The stator core of a six-pole servo motor is a 90 mm stack of identical sheets. Design the sheet; 540,000 are needed a year. Radii and angles are from the motor's axis and the middle of one coil side.

- The stack is shrunk into an aluminium housing, bore 112 M7. It must stay tight with the housing at 120 °C and the stack at 130 °C, which costs 0.12 mm of fit.
- The rotor turning inside is 66.8 mm across.
- Nine coils of 52 turns, 1.0 mm wire, have sides 60° apart. There are 18 evenly spaced sides, each in its own insulated space, drawn in from the bore.
- Each pole carries 1.9 mWb, at up to 150 Hz.
- A 3 mm tube runs along the stack at radius 57.4 mm and 310°.

Flux alternating at 150 Hz calls for thin electrical steel. M400-50A, 0.5 mm thick, suits that frequency, and this volume pays for a progressive die. Bore and outline are cut together so that they run true.

The outside is 112.2 mm, so 0.08 mm of the fit remains when hot. The 68 mm bore leaves a 0.6 mm gap to the rotor.

Eighteen slots lie between parallel teeth 5.8 mm wide, so a tooth keeps the same section along its length. The wire enters through 2.5 mm mouths. Behind the slots 7.1 mm of iron carries half a pole's flux: 0.95 mWb / (7.1 × 90 mm) is about 1.5 T.

The tube would overlap the plain outline by 0.2 mm. A round notch reaching in to radius 54.8 mm clears it by 1.1 mm. It sits behind a tooth, where the iron is deepest, and also clocks the sheets.

The model, in FreeCAD:

```python
"""Stator lamination."""

import math
import FreeCAD as App
import Part
from FreeCAD import Vector

SHEET = 0.5
STATOR_D, STATOR_BORE, SHRINK = 112, 68, 0.2  # a housing at 120 C on a stack at 130 C loses 0.12 of this shrink fit
NOTCH_R, NOTCH_DEPTH = 6, 1.2  # behind a tooth: it clocks the sheets, and clears the 3 mm tube at CONDUIT_ANGLE
SLOTS = 18
SLOT_MOUTH, SLOT_FROM, SLOT_TO, SLOT_CORNER, TOOTH = 2.5, 35, 49, 1.5, 5.8
CONDUIT_ANGLE = 310


def tan(angle):
    return math.tan(math.radians(angle))


def polar(radius, angle, z=0.0):
    return Vector(radius * math.cos(math.radians(angle)), radius * math.sin(math.radians(angle)), z)


def outline(points):
    """A closed face through (x, y) corners; a third number rounds that corner."""
    corners = []
    for i, p in enumerate(points):
        corner = Vector(p[0], p[1], 0)
        if len(p) == 3:
            before, after = points[i - 1], points[(i + 1) % len(points)]
            u = (Vector(before[0], before[1], 0) - corner).normalize()
            v = (Vector(after[0], after[1], 0) - corner).normalize()
            half = u.getAngle(v) / 2
            setback = p[2] / math.tan(half)
            middle = (u + v).normalize() * (p[2] / math.sin(half) - p[2])
            corners.append((corner + u * setback, corner + middle, corner + v * setback))
        else:
            corners.append((corner,))
    edges = []
    for this, following in zip(corners, corners[1:] + corners[:1]):
        if len(this) == 3:
            edges.append(Part.Arc(*this).toShape())
        edges.append(Part.makeLine(this[-1], following[0]))
    return Part.Face(Part.Wire(edges))


def slot_half_width(x, inset=0.0):
    """Half the width of a slot between two parallel teeth, x from the axis."""
    return x * tan(180 / SLOTS) - (TOOTH / 2 + inset) / math.cos(math.pi / SLOTS)


def slot_lining(start, inset):
    """The slot's outline from start to its floor, inset from the iron."""
    floor = SLOT_TO - inset
    return [(start, -slot_half_width(start, inset)), (floor, -slot_half_width(floor, inset), SLOT_CORNER - inset), (floor, slot_half_width(floor, inset), SLOT_CORNER - inset), (start, slot_half_width(start, inset))]


SLOT = [(STATOR_BORE / 2 - 2, -SLOT_MOUTH / 2), (SLOT_FROM, -SLOT_MOUTH / 2), *slot_lining(SLOT_FROM, 0), (SLOT_FROM, SLOT_MOUTH / 2), (STATOR_BORE / 2 - 2, SLOT_MOUTH / 2)]
NOTCH_PLACE = polar(STATOR_D / 2 - NOTCH_DEPTH + NOTCH_R, CONDUIT_ANGLE)

slot = outline(SLOT).extrude(Vector(0, 0, SHEET))
lamination = Part.makeCylinder((STATOR_D + SHRINK) / 2, SHEET)
lamination = lamination.cut(Part.makeCylinder(STATOR_BORE / 2, SHEET))
lamination = lamination.cut([slot.rotated(Vector(0, 0, 0), Vector(0, 0, 1), i * 360 / SLOTS) for i in range(SLOTS)])
lamination = lamination.cut(Part.makeCylinder(NOTCH_R, SHEET, NOTCH_PLACE))

result = lamination.removeSplitter()
Part.show(result)
```
